- Seals the joint between a wheel hub and its end cap. It keeps bearing grease in and floor dust out.
- Datum: the wheel's axis.
- Hub: flat turned face, bore 94.9, four M4 threads on radius 52.5 at 45° and every 90° on.
- Cap: rim 116 across, with a spigot of 94.9 that enters the bore. The cap is drawn up by four M4 screws.
- No pressure inside and no movement between the faces; the hub turns at up to 30 rpm.
- Opened only when the bearings are serviced, and renewed then.
- 80 a year.

Two turned faces with grease behind them and no pressure need only a thin, soft layer that fills the tool marks. Card 0.5 thick does that, and it is cheap enough to throw away at each service.

The outside follows the cap's rim at 116, so nothing shows. The inside is 95.5, which slips over the spigot without being pinched in the bore. The four holes are 4.5 for M4 screws. That leaves 2.5 of card inside each hole and 3.25 outside, so the ring stays whole while it is handled.

It is laser-cut from sheet. At 80 a year a cutting die would bring nothing.

The part in build123d (millimetres):

```python
"""Cap gasket."""

import math
from build123d import *

CLEAR = {3: 3.4, 4: 4.5, 5: 5.5, 6: 6.6, 8: 9, 10: 11, 12: 13.5, 16: 17.5, 20: 22}


def polar(radius, count, start=0):
    return [at_angle(radius, start + k * 360 / count) for k in range(count)]


def at_angle(radius, degrees):
    return (radius * math.cos(math.radians(degrees)), radius * math.sin(math.radians(degrees)))


BEARING_D = 95
GASKET_T = 0.5
CAP_D = 116
CAP_HOLES = polar(52.5, 4, 45)


def level(z):
    return Plane.XY.offset(z)


def rounds(spots, d, plane, height, mode=Mode.ADD):
    with BuildSketch(plane) as circles:
        with Locations(*spots):
            Circle(d / 2)
    extrude(circles.sketch, height, mode=mode)


def holes(spots, d, plane, depth):
    rounds(spots, d, plane, -depth, Mode.SUBTRACT)


def chamfered(points):
    """A profile of (radius, z) corners; a third number is that corner's chamfer."""
    out = []
    for k, (r, z, *edge) in enumerate(points):
        for r2, z2, *_ in (points[k - 1], points[(k + 1) % len(points)]) if edge else ():
            share = edge[0] / math.hypot(r2 - r, z2 - z)
            out.append((r + (r2 - r) * share, z + (z2 - z) * share))
        out += [] if edge else [(r, z)]
    return out


def turn(points, mode=Mode.ADD):
    with BuildSketch(Plane.XZ) as profile:
        Polygon(*chamfered(points), align=None)
    revolve(profile.sketch, Axis.Z, mode=mode)


outside = CAP_D
inside = BEARING_D + 0.5
screws = CAP_HOLES
size = 4

with BuildPart() as p:
    turn([(inside / 2, 0), (outside / 2, 0), (outside / 2, GASKET_T), (inside / 2, GASKET_T)])
    holes(screws, CLEAR[size], level(GASKET_T), GASKET_T)

result = p.part
```
